Three of these sections stack behind a spindle's motor and surround its air-driven tool-release cylinder; 900 a year. Heights are from the lower joint face.
- The section below offers a spigot 91.9 mm across and 4 high, with an O-ring. The one above has a 92 mm bore, 4.5 deep.
- Joint faces are 23 apart.
- Inside, the release cylinder rises and falls 1 mm. Its rounded corners measure 85.6 across and need guiding; cables pass its flats.
- Two water lines (5 bar) and one air line run through as 4 mm bores at radius 51, on every side but the one with two square corners. O-rings 5 x 1.5 seal them on each upper face.
- Four M6 tie screws pass on an 81 mm square. At one of them a serrated washer, 11 across and 0.8 thick once its teeth are pressed flat, earths the next section.
- Outline to match the body: 111 by 114, two corners cut by 15.
- Water must never weep inward.

The section guides and seals but holds no cylinder pressure, so 6061-T6 milled from plate and anodised is enough. At 23 mm high the three fluid bores are short, plain drilling. The price of stacking is a set of seals at each joint.

An 86 mm bore gives the release cylinder's corners 0.2 mm of room per side. The spigot around it is 91.9 across, which leaves a wall of about 3 mm, or 1.8 mm under the O-ring groove.

That O-ring lies between the water bores and the cable room, so a leaking face seal drains to the outside. The face seals sit in recesses 8 across and 1.2 deep, with 2 mm left to the outer edge before its 0.4 chamfer. A pocket 0.8 deep takes the earthing washer, whose teeth bite through the anodising.

CAD program (CadQuery, mm):

```python
"""Cylinder section. Guides the release cylinder inside it."""

import cadquery as cq

WIDTH = 114
PAD = 3
CORNER = 15
SEAM = 0.4
HALF = WIDTH / 2
CYLINDER_H = 23
OUTLINE = [(PAD - HALF, -HALF), (HALF - CORNER, -HALF), (HALF, CORNER - HALF),
           (HALF, HALF - CORNER), (HALF - CORNER, HALF), (PAD - HALF, HALF)]
TIE = 40.5
TIES = [(sx * TIE, sy * TIE) for sx, sy in ((1, 1), (-1, 1), (-1, -1), (1, -1))]
CLEAR = {3: 3.4, 4: 4.5, 6: 6.6}
PASSAGE_D, PASSAGE_R = 4, 51
PASSAGES = [(0, -PASSAGE_R), (PASSAGE_R, 0), (0, PASSAGE_R)]
FACE_SEAL_D = 8
SEAL_DEPTH = 1.2
SEAL_WIDTH = 2
ROOM_D = 86
SPIGOT_D = 92
SPIGOT_H = 4
PLAY = 0.1
BOND, BOND_D, BOND_T = TIES[1], 11.5, 0.8  # a serrated washer bites through the anodising at each joint, and earths the next section


def slice_of(height):
    """A rear section with its seams, tie holes and passages."""
    return (
        cq.Workplane("XY")
        .polyline(OUTLINE).close()
        .extrude(height)
        .faces("|Z").edges().chamfer(SEAM)
        .copyWorkplane(cq.Workplane("XY", origin=(0, 0, height)))
        .pushPoints(TIES).hole(CLEAR[6])
        .pushPoints([BOND]).hole(BOND_D, BOND_T)
        .pushPoints(PASSAGES).hole(PASSAGE_D)
    )


def spigot(z):
    """The sealed spigot that centres the next section."""
    r, end = (SPIGOT_D - PLAY) / 2, z + SPIGOT_H
    seal_r = SPIGOT_D / 2 - SEAL_DEPTH
    seal_z = (z + end - SEAL_WIDTH) / 2
    return (
        cq.Workplane("XZ")
        .polyline([
            (0, z), (r, z),
            (r, seal_z), (seal_r, seal_z),
            (seal_r, seal_z + SEAL_WIDTH), (r, seal_z + SEAL_WIDTH),
            (r, end - 0.4), (r - 0.4, end), (0, end),
        ])
        .close()
        .revolve(360, (0, 0, 0), (0, 1, 0))
    )


def mouth(d, depth, lead=0.5):
    """A blind bore from below, with its lead-in."""
    return (
        cq.Workplane("XZ")
        .polyline([(0, 0), (d / 2 + lead, 0), (d / 2, lead), (d / 2, depth), (0, depth)])
        .close()
        .revolve(360, (0, 0, 0), (0, 1, 0))
    )


REGISTER_H = SPIGOT_H + 0.5

result = (
    slice_of(CYLINDER_H)
    .union(spigot(CYLINDER_H))
    .copyWorkplane(cq.Workplane("XY", origin=(0, 0, CYLINDER_H)))
    .pushPoints(PASSAGES).hole(FACE_SEAL_D, SEAL_DEPTH)
    .cut(mouth(SPIGOT_D, REGISTER_H, SEAM))
    .cut(cq.Workplane("XY").circle(ROOM_D / 2).extrude(CYLINDER_H + SPIGOT_H))
)
```
